- A platform in each corner of a robot's floor frame. It carries electrical units and holds up the end of a side rail.
- Datum: the centreline of the inner frame rail (25.4 mm square steel tube, 1.6 mm wall) and the deck's crosswise centreline.
- On that rail: 4.2 mm tapping screws at ±45 mm.
- At the two front corners, a castor bridge is welded on the same rail. Its outer face is 9 mm in from the rail's centreline, toward the robot's middle.
- Units: M4 screws 56 and 112 mm out, at ±45 mm.
- Side rail, hung below: M5 screws from underneath, 152.65 mm out, at ±30 mm. Its outer face is at 159 mm.
- At one end, near the outer corner, a block inside the body shell stands 64.5 mm from the crosswise centreline. It may sit 3.7 mm nearer.
- Allow 50 N at the side rail for knocks.
- 48 a year, for left, right, front and rear.

Nothing supports the outer edge, so the deck is a cantilever. The 50 N knock makes 7 N m at the inner rail: 7,000 / 793 mm³ = 9 MPa in 6.35 mm aluminium. Strength would allow thinner sheet, but this thickness lets M4 and M5 screws go straight into tapped holes, with no loose nuts under the units.

The blank is 166 × 118 mm, which leaves 5.5 mm to the shell's block, more than its play. The inner edge lies 7 mm in from the rail's centreline, 2 mm short of the castor bridge, so the bridge's weld must not fill that gap. It is laser-cut, then the holes are drilled and tapped. The pattern is symmetrical about the crosswise centreline, so one part turns round to suit all four corners. The four M4 holes take either one wide unit or two narrow ones.

CAD program (build123d, mm):

```python
"""Deck. Drawn for the left side: x = 0 is the robot's middle, and the inner rail's centreline is at x = 112.

y = 0 is the deck's crosswise centreline, and z = 0 its underside.
"""

from build123d import *

THICK_PLATE = 6.35
CLEAR = {3: 3.4, 4: 4.5, 5: 5.5, 6: 6.6, 8: 9}  # clearance holes
FRAME_HALF = 271
SIDE_RAIL_W = 12.7
SIDE_RAIL_X = FRAME_HALF - SIDE_RAIL_W / 2
TOWER_X = 112
DECK_L = 118
DECK_IN = 105
DECK_SCREWS = 90
RAIL_SCREWS = 60
UNIT_X = (168, 224)
UNIT_SCREWS = 90
SIDES = (-1, 1)  # either side of the crosswise centreline

with BuildPart() as deck:
    with BuildSketch():
        with Locations(((DECK_IN + FRAME_HALF) / 2, 0)):
            RectangleRounded(FRAME_HALF - DECK_IN, DECK_L, 4)
        with Locations(*[(TOWER_X, e * DECK_SCREWS / 2) for e in SIDES]):
            Circle(CLEAR[4] / 2, mode=Mode.SUBTRACT)
        with Locations(*[(SIDE_RAIL_X, e * RAIL_SCREWS / 2) for e in SIDES]):
            Circle(2.5, mode=Mode.SUBTRACT)
        with Locations(*[(x, e * UNIT_SCREWS / 2) for x in UNIT_X for e in SIDES]):
            Circle(2, mode=Mode.SUBTRACT)
    extrude(amount=THICK_PLATE)

result = deck.part
```
